Between a circuit board and the 43.8 x 34 x 2.4 mm display above it, something must hold the display and cushion its glass when a toy controller is dropped or its screen is pressed. Taking zero on the board's top face, with the display's centre at x 2.1, a lens sits 4 mm up and should stay clear of the glass. Header pins stand 0.5 mm high at x 8 to 10, y ±5; a connector 9 mm long, 3.2 mm wide and 1 mm high sits at x 15.5; socket pins stand at x 21.45; and the display's flat tail folds round its right edge into the connector. Yearly need: 20,000.

Firm foam with adhesive on both faces holds the display and cushions it in one piece, and a die cuts it cheaply.

The thickness follows from the stack: 4 mm less 2.4 mm of display leaves 1.6 mm. At 1.2 mm the pad keeps 0.4 mm between glass and lens, and still lifts the display 0.2 mm clear of the connector.

The pad is 39 x 33 mm and backs most of the glass. It ends at x 19.5, short of the socket pins, and leaves the last 4.5 mm of the display free for the tail's fold. A notch 13.5 mm wide, open to the right from x 6.5, clears header pins and connector and lets the tail run in. The glass has no support over that notch, so it is kept narrow. All corners have 0.5 mm radii for the die.

The part in CadQuery (millimetres):

```python
"""Display tape. Backs the glass, but for a notch and a strip at the right end."""

import cadquery as cq

DISPLAY_L = 34
DISPLAY_TAPE_T, DISPLAY_TAPE_X = 1.2, 19.5
DISPLAY_NOTCH_X, DISPLAY_NOTCH_W = 6.5, 13.5  # in the pad, for the header's pins and the tail's connector
DIE_CUT_R = 0.5
DISPLAY_TAPE = (2 * DISPLAY_TAPE_X, DISPLAY_L - 1, DISPLAY_TAPE_T)

notch = (
    cq.Workplane("XY", origin=(DISPLAY_NOTCH_X, 0, 0))
    .box(DISPLAY_TAPE_X, DISPLAY_NOTCH_W, DISPLAY_TAPE_T, centered=(False, True, False))
)

pad = (
    cq.Workplane("XY")
    .box(*DISPLAY_TAPE, centered=(True, True, False))
    .cut(notch)
    .edges("|Z")
    .fillet(DIE_CUT_R)
)

result = pad
```
